We need the plate that closes the rear of a motor housing, carries the rear bearing and bears the encoder. Datum: its face on the housing, positive to the rear.

- Housing: 80 mm square, with corner recesses of 5.5 mm radius that leave each side 53 mm wide; the plate follows this outline. 74 mm bore, O-ring of 1.5 cord, M4 x 12 screws at (-21.5, 34.5) and each quarter turn.
- Bearing 35 x 11 from -8 to 3 mm, loaded with 101 N across. It must slide 0.1 mm as the motor warms, without its ring creeping. A wave washer, 1.7 high when fitted, pushes it forward.
- Encoder cover: face at 8 mm, 68 mm bore with the same cord, M3 screws at (21.5, 34.5) and each quarter turn. It must lie flat. One 2 mm dowel at (-17, -35.8) clocks housing, shield and cover.
- Encoder feet: at 12.5 mm, M3 at radius 28, at 0 and 180 degrees. Earth screw: M4, radius 28, at 70 degrees.
- A plug 13.8 wide, between radii 23.3 and 30.4 at 315 degrees, passes through from the rear.
- A circuit board with a 45 mm hole lies at -6.8 mm.

Yearly need: 20,000.

One casting does four jobs here: bearing seat, two sealed spigots and the encoder's deck. A380 is die-cast, then turned from both sides, drilled, reamed and tapped.

The seat is 35.01 mm, so the bearing slides. An O-ring in a groove 1.25 mm deep grips its outer ring against creep. The seat's hub is 41 mm across and passes the board's hole with 2 mm to spare all round.

Both spigots are 4.5 mm long with a 20% squeeze on their cords. The rear one ends in the deck at 12.5 mm, which has 6 mm of metal for the M3 and M4 threads. The M4 heads sink into counterbores 4.5 mm deep, so the cover lies flat over them.

The plug's port is 16 mm wide and runs from radius 22.6 to 31.4. It narrows outward to 6 mm for the plug's latch and widens toward the stator for draft. The dowel is a press fit in its reamed hole.

CAD program (build123d, mm):

```python
"""Rear shield."""

import functools
import math
from build123d import *

FRAME = 80
FLANGE_T = 8
HOUSING_L = 125
SHIELD_T = 8
HOUSING_Z = FLANGE_T
SHIELD_Z = HOUSING_Z + HOUSING_L
SIDE_W = 53  # each side's width between the corner recesses
RECESS_R = 5.5
SCREW_X, SCREW_Y = 21.5, 34.5  # one screw a side: shields at -x, cover at +x
LEAD_IN = 0.5
STOCK = 0.6  # on machined faces
BORE_STOCK = 0.3  # at the mouth of a cored bore
DRAFT_OUT = 1.6
DRAFT_IN = 3
CAST_R = 1
SPIGOT_L = 4.5
SPIGOT_PLAY = 0.04
ORING_LAND, ORING_W, ORING_DEPTH = 1.2, 2, 1.2  # 20% squeeze
DOWEL_D = 2
DOWEL_AT = (-17, -35.8)
REAR_BORE = 74
REAR_BEARING = (15, 35, 11)  # 6202
REAR_BEARING_Z = SHIELD_Z - 8
SLIDE_PLAY = 0.01  # the rear bearing slides in its seat
SEAT_RING_Z, SEAT_RING_DEPTH = -2.5, 1.25  # a greased O-ring in the seat keeps the outer ring from creeping; it slides at about 25 N
WAVE_H = 1.7
SHIELD_HUB_D, SHIELD_HUB_L, SHIELD_HOLE_D = 41, 8.5, 22
SHIELD_POCKET_D, SHIELD_POCKET_Z, SHIELD_WEB, DECK_ID = 67.4, 6.5, 3, 41
SHIELD_CBORE_D, SHIELD_CBORE_DEPTH = 7.5, 4.5
DECK = SHIELD_T + SPIGOT_L  # the face that carries the encoder
DECK_R, EARTH_ANGLE = 28, 70  # circle of the earth screw and of the M3 screws (WING_SCREWS) that hold the encoder's feet
PORT_IN, PORT_SIDE, PORT_OUT, PORT_W, PORT_LATCH_W, PORT_R = 22.6, 29.6, 31.4, 16, 6, 1.2  # the phase plug's way through the deck
COVER_BORE = 68
SOCKET_ANGLE = 315
CLEARANCE = {2: 2.2, 2.5: 2.7, 3: 3.4, 4: 4.5}


def lean(depth, angle):
    return depth * math.tan(math.radians(angle))


def polar(radius, angle):
    return radius * math.cos(math.radians(angle)), radius * math.sin(math.radians(angle))


def turned(points, angle):
    """Points (x, y) or (x, y, corner radius), turned about the origin."""
    c, s = polar(1, angle)
    return [(x * c - y * s, x * s + y * c, *rest) for x, y, *rest in points]


def around(points, count):
    return [p for k in range(count) for p in turned(points, 360 * k / count)]


def mirrored(points):
    """Points followed by their mirror image in the x axis, in the opposite order."""
    return [*points, *[(x, -y, *rest) for x, y, *rest in reversed(points) if abs(y) > 1e-6]]


def outline(points, plane=Plane.XY):
    """A face through the corners (x, y) or (x, y, corner radius)."""
    with BuildSketch(plane) as face:
        with BuildLine():
            Polyline(*[p[:2] for p in points], close=True)
        make_face()
        for radius in sorted({p[2] for p in points if len(p) > 2}):
            corners = [Vector(p[:2]) for p in points if p[2:] == (radius,)]
            fillet([v for v in face.vertices() if any((Vector(v) - c).length < 1e-4 for c in corners)], radius)
    return face.sketch


def section(points):
    """Half of a round piece's section, from (radius, z)."""
    return outline(points, Plane.XZ)


def spigot_profile(bore, z, way):
    """A spigot for that bore with its O-ring groove, from its root at z to its tip."""
    r, root = (bore - SPIGOT_PLAY) / 2, bore / 2 - ORING_DEPTH
    steps = [(r, 0), (r, ORING_LAND), (root, ORING_LAND), (root, ORING_LAND + ORING_W), (r, ORING_LAND + ORING_W), (r, SPIGOT_L - LEAD_IN), (r - LEAD_IN, SPIGOT_L)]
    return [(radius, z + way * along) for radius, along in steps]


def cross_points(frame, side, corner_r, ear_r):
    """The square with recessed corners that shield and cover share with the housing."""
    return around([(frame / 2, side / 2, corner_r), (side / 2, side / 2, RECESS_R), (side / 2, frame / 2, ear_r)], 4)


SHIELD_SCREWS = around([(-SCREW_X, SCREW_Y)], 4)
COVER_SCREWS = around([(SCREW_X, SCREW_Y)], 4)
WING_SCREWS = around([(DECK_R, 0)], 2)
EARTH_AT = polar(DECK_R, EARTH_ANGLE)
SHIELD_SEAT_Z = REAR_BEARING_Z - SHIELD_Z + REAR_BEARING[2] + WAVE_H
SHIELD_SEAT_R = (REAR_BEARING[1] + SLIDE_PLAY) / 2
SHIELD_BORE = [(SHIELD_SEAT_R + LEAD_IN, -SHIELD_HUB_L), (SHIELD_SEAT_R, LEAD_IN - SHIELD_HUB_L), (SHIELD_SEAT_R, SHIELD_SEAT_Z)]
SHIELD_FRONT_SPIGOT = spigot_profile(REAR_BORE, 0, -1)
SHIELD_REAR_SPIGOT = spigot_profile(COVER_BORE, SHIELD_T, 1)
SHIELD_CORE_Z = SHIELD_SEAT_Z - STOCK
SEAT_GROOVE = [(REAR_BEARING[1] / 2 + SEAT_RING_DEPTH, SEAT_RING_Z + side * ORING_W / 2) for side in (-1, 1)]


def shield_port():
    """The phase plug's way through the deck, widening toward the stator."""
    plan = mirrored([(PORT_IN, -PORT_W / 2, PORT_R), (PORT_SIDE, -PORT_W / 2, PORT_R), (PORT_OUT, -PORT_LATCH_W / 2, PORT_R)])
    with BuildPart() as port:
        extrude(outline(turned(plan, SOCKET_ANGLE), Plane.XY.offset(DECK + STOCK)), DECK + STOCK - SHIELD_POCKET_Z + 2 * CAST_R, dir=(0, 0, -1), taper=-DRAFT_IN)
    return port.part


@functools.cache
def shield_casting():
    hub, rim, rear, deck = -SHIELD_HUB_L - STOCK, -SPIGOT_L - STOCK, SHIELD_T + STOCK, DECK + STOCK
    seat, front_r, rear_r = SHIELD_SEAT_R - BORE_STOCK, REAR_BORE / 2 + BORE_STOCK, COVER_BORE / 2 + BORE_STOCK
    recess, corner = SHIELD_POCKET_Z + SHIELD_WEB, 2  # the pocket's corner is bevelled under the rear O-ring groove
    pocket, port = SHIELD_POCKET_D / 2 - lean(SHIELD_POCKET_Z - corner - rim, DRAFT_IN), shield_port()
    with BuildPart() as casting:
        extrude(outline(cross_points(FRAME, SIDE_W, CAST_R, CAST_R), Plane.XY.offset(-STOCK)), SHIELD_T + 2 * STOCK, dir=(0, 0, 1), taper=DRAFT_OUT)
        Cylinder(COVER_BORE / 2, 4 * SHIELD_T, mode=Mode.SUBTRACT)
        revolve(section([
            (SHIELD_HOLE_D / 2, SHIELD_CORE_Z), (seat - lean(SHIELD_CORE_Z - hub, 2.7), SHIELD_CORE_Z, STOCK), (seat, hub), (SHIELD_HUB_D / 2, hub),  # bearing hub
            (SHIELD_HUB_D / 2 + lean(SHIELD_POCKET_Z - hub, DRAFT_IN), SHIELD_POCKET_Z, CAST_R), (pocket - corner + 0.5, SHIELD_POCKET_Z, CAST_R), (pocket, SHIELD_POCKET_Z - corner, CAST_R),  # pocket
            (SHIELD_POCKET_D / 2, rim), (front_r, rim), (front_r + lean(SPIGOT_L, DRAFT_IN), -STOCK, STOCK), (front_r + 1.5, -STOCK),
            (front_r + 1.5, rear), (rear_r + lean(SPIGOT_L, DRAFT_IN), rear, STOCK), (rear_r, deck),  # spigots
            (DECK_ID / 2, deck), (DECK_ID / 2 - 0.5, recess, CAST_R), (SHIELD_HOLE_D / 2 + 0.5, recess)]), Axis.Z)  # recess under the encoder
        add(port, mode=Mode.SUBTRACT)
    return casting.part


far, between = FRAME, (SHIELD_HUB_D + SHIELD_POCKET_D) / 4
with BuildPart() as shield:
    add(shield_casting())
    revolve(section([(far, 0), *SHIELD_FRONT_SPIGOT, (between, -SPIGOT_L), (between, -SHIELD_HUB_L), (0, -SHIELD_HUB_L), (0, -far), (far, -far)]), Axis.Z, mode=Mode.SUBTRACT)
    revolve(section([(far, SHIELD_T), *SHIELD_REAR_SPIGOT, (0, DECK), (0, far), (far, far)]), Axis.Z, mode=Mode.SUBTRACT)
    revolve(section([(0, -SHIELD_HUB_L), *SHIELD_BORE, (0, SHIELD_SEAT_Z)]), Axis.Z, mode=Mode.SUBTRACT)
    revolve(section([(0, SEAT_GROOVE[0][1]), *SEAT_GROOVE, (0, SEAT_GROOVE[1][1])]), Axis.Z, mode=Mode.SUBTRACT)
    with Locations(*[(x, y, SHIELD_T) for x, y in SHIELD_SCREWS]):
        CounterBoreHole(CLEARANCE[4] / 2, SHIELD_CBORE_D / 2, SHIELD_CBORE_DEPTH, SHIELD_T)
    with BuildSketch():
        with Locations(*COVER_SCREWS):
            Circle(3 / 2)
        with Locations(DOWEL_AT):
            Circle(DOWEL_D / 2)
    extrude(amount=SHIELD_T, mode=Mode.SUBTRACT)
    with BuildSketch(Plane.XY.offset(DECK)):
        with Locations(*WING_SCREWS):
            Circle(3 / 2)
        with Locations(EARTH_AT):
            Circle(4 / 2)
    extrude(amount=-DECK, mode=Mode.SUBTRACT)

result = shield.part
```
